Fitters reach a cable clip inside a robot's arm through a round opening in its back. Between services the opening has to be closed and watertight.

- Opening: 90 mm across, in a milled seat 120 mm across, sunk into an aluminium casting.
- Six M4 threads, 7.2 mm deep, evenly spaced on a 105 mm circle.
- A rubber gasket of 1.5 mm goes underneath and is squeezed to 1.2 mm.
- Sealing to IP67, that is, 1 m of water.
- There is no other load. The lid turns with the arm and may not work loose.
- It should match the painted arm.
- Yearly need: 400.

The seat is flat and the load is tiny: 1 m of water presses on the opening with 0.01 MPa x 6,360 mm² = 64 N. A flat disc does the job, with no rim or ribs.

Stiffness between the screws sets the thickness, since they are 52 mm apart and the gasket must be pressed there too. I take 3 mm of 5052 aluminium, which resists corrosion and belongs with the aluminium arm. An M4 x 10 screw then still has 5.8 mm of thread in the casting.

The diameter is 118 mm, 1 mm clear of the seat all round, which leaves a gasket face 14 mm wide. The six 4.5 mm holes lie near its middle, so 5 mm of rubber still seal inside them.

Laser cutting makes outline and holes in one pass without a tool. The disc is tumbled to break its edges, so that the paint holds there.

CAD program (OpenSCAD, mm):

```openscad
// Hand lid.

$fn = 192;

CLEAR_4 = 4.5;
LID_T = 3;
HAND_LID_D = 118;
HAND_SCREWS = [105, 6];

eps = 0.01;

// Holes on a bolt circle: so many evenly spaced from half a step.
module bolt_circle(pcd, n) {
    for (k = [0 : n - 1])
        rotate([0, 0, (k + 0.5) * 360 / n])
            translate([pcd / 2, 0, 0])
                children();
}

difference() {
    cylinder(h = LID_T, d = HAND_LID_D);
    bolt_circle(HAND_SCREWS[0], HAND_SCREWS[1])
        translate([0, 0, -eps])
            cylinder(h = LID_T + 2 * eps, d = CLEAR_4);
}
```
